One side of a robot's tilting wrist swings on this hollow pivot, through ±120° at up to 300°/s, while a drive shaft spins inside it. Distances run along the pivot's axis from the wrist's centre. The wrist housing's face lies at 42 mm, with a 56 mm bore and six M4 threads on a 65 mm circle. The fixed fork carries a bearing 40 × 52 × 7 mm from 59 to 66 mm and a lip seal for a 40 mm shaft from 51.5 to 58.5 mm; its nearest face is at 51 mm inside a 74 mm circle, and at 50 mm outside it. The pivot is put in from outside, through the fork's 74 mm hole, before the bearing and the seal. The drive shaft, up to 19 mm thick, runs in two bearings 15 × 28 × 7 mm, and its pulley begins at 82 mm. The radial load is up to 1 kN. Wet, abrasive glaze reaches the outside as far as the seal. Build 300 a year.

Strength is no issue: 1 kN at 16.5 mm from the flange gives 16.5 N m, about 3.5 MPa in the hollow journal. Wear under the seal and true running decide. The piece is turned from 42CrMo4 and ground on the seal track and bearing seats. Hard chrome, 0.04 mm thick, covers only the flange's outside and the seal track, up to 58.5 mm. Spigot, bore, seats and the rest of the journal are masked, or the bearing could not pass the end.

At the bearing seat's 40.01 mm, the seal track would leave no room for the chrome: it would grow to 40.09 mm, 0.09 mm over the h11 shaft that the seal needs. So before plating, it is ground to 39.90 mm from the flange to 58.5 mm, which gives 39.98 mm when plated. The step up to the bearing's seat is then 0.014 mm high, too low to hurt the seal's lip. The program has the sizes before plating.

A spigot 3 mm long centres it in the housing. The flange is 73 mm across and 4 mm thick, so with 4 mm screw heads it ends at 50 mm, 1 mm short of the fork.

The journal is nowhere thicker than the bearing's seat, so seal and bearing go on from the end. That end has a lead-in down to 37 mm, at 20° and about 4 mm long, with its edges rounded. A mere 0.5 mm chamfer at 45° would leave 39 mm across, 2 mm too much, and could catch the seal's lip. Inside, the shaft's bearings sit at the two ends, 39 to 46 and 73 to 80 mm, as far apart as the length allows. The bore between them is 24 mm. Their outer rings slide with 0.1 mm of end float, so heat cannot load them.

The part in CadQuery (millimetres):

```python
"""Trunnion."""

import math
import cadquery as cq

TILT_BORE = 56
TRUNNION_D, TRUNNION_FLANGE, TRUNNION_PCD, TRUNNION_Y = 40, 73, 65, (39, 42, 46, 80)
CROSS_BEARING, CROSS_FLOAT = (15, 28, 7), 0.1  # 6902 2RS C3; the outer rings slide in their seats, with this end float
FIT = 0.03
RING_PLAY, SHAFT_PRESS = 0.01, 0.008  # play of a bearing's outer ring, H6, and interference of its inner ring, k5, on ground seats
CLEAR = {3: 3.4, 4: 4.5, 5: 5.5, 6: 6.6, 8: 9, 10: 11, 12: 13.5, 16: 18}
LEAD_IN = 0.5
CHROME = 0.04  # hard chrome on the flange's outside and the seal track; the piece is drawn before plating
TRACK_END = 58.5  # the seal's track ends here, just before the fork bearing's seat
SEAL_LEAD_D, SEAL_LEAD_SLOPE = 37, 20  # the lead-in over which the seal's lip goes on: diameter at the end, and degrees

SPIGOT_Y, SEAT_Y, FLANGE_Y, END_Y = TRUNNION_Y
CROSS_A, CROSS_B = SPIGOT_Y, END_Y - CROSS_BEARING[2]
RING_SEAT_R, JOURNAL_R = (CROSS_BEARING[1] + RING_PLAY) / 2, (TRUNNION_D + SHAFT_PRESS) / 2
TRACK_R = TRUNNION_D / 2 - 0.01 - CHROME  # h11 when plated
SEAL_LEAD_FROM = END_Y - (JOURNAL_R - SEAL_LEAD_D / 2) / math.tan(math.radians(SEAL_LEAD_SLOPE))

# (radius, height) corners
TRUNNION = [
    (RING_SEAT_R, SPIGOT_Y),
    (TILT_BORE / 2 - FIT / 2, SPIGOT_Y),
    (TILT_BORE / 2 - FIT / 2, SEAT_Y),
    (TRUNNION_FLANGE / 2, SEAT_Y),
    (TRUNNION_FLANGE / 2, FLANGE_Y),
    (TRACK_R, FLANGE_Y),
    (TRACK_R, TRACK_END),
    (JOURNAL_R, TRACK_END),
    (JOURNAL_R, SEAL_LEAD_FROM),
    (SEAL_LEAD_D / 2, END_Y),
    (RING_SEAT_R, END_Y),
    (RING_SEAT_R, CROSS_B - CROSS_FLOAT),
    (12, CROSS_B - CROSS_FLOAT),
    (12, CROSS_A + CROSS_BEARING[2]),
    (RING_SEAT_R, CROSS_A + CROSS_BEARING[2]),
]

piece = cq.Workplane("XZ").polyline(TRUNNION).close().revolve(360, (0, 0, 0), (0, 1, 0))

# seal lead-in
piece = piece.edges("%CIRCLE").filter(lambda e: abs(e.Center().z - SEAL_LEAD_FROM) < 0.01).fillet(2)
piece = piece.faces(">Z").edges(cq.selectors.RadiusNthSelector(-1)).fillet(0.5)

# chamfers on the bore's ends, the spigot and the flange
piece = piece.faces(">Z").edges(cq.selectors.RadiusNthSelector(0)).chamfer(LEAD_IN)
piece = piece.faces("<Z").edges().chamfer(LEAD_IN)
piece = piece.edges(cq.selectors.RadiusNthSelector(-1)).chamfer(LEAD_IN)

screws = (
    cq.Workplane("XY", origin=(0, 0, SEAT_Y))
    .polarArray(TRUNNION_PCD / 2, 0, 360, 6)
    .circle(CLEAR[4] / 2)
    .extrude(FLANGE_Y - SEAT_Y)
)

result = piece.cut(screws)
```
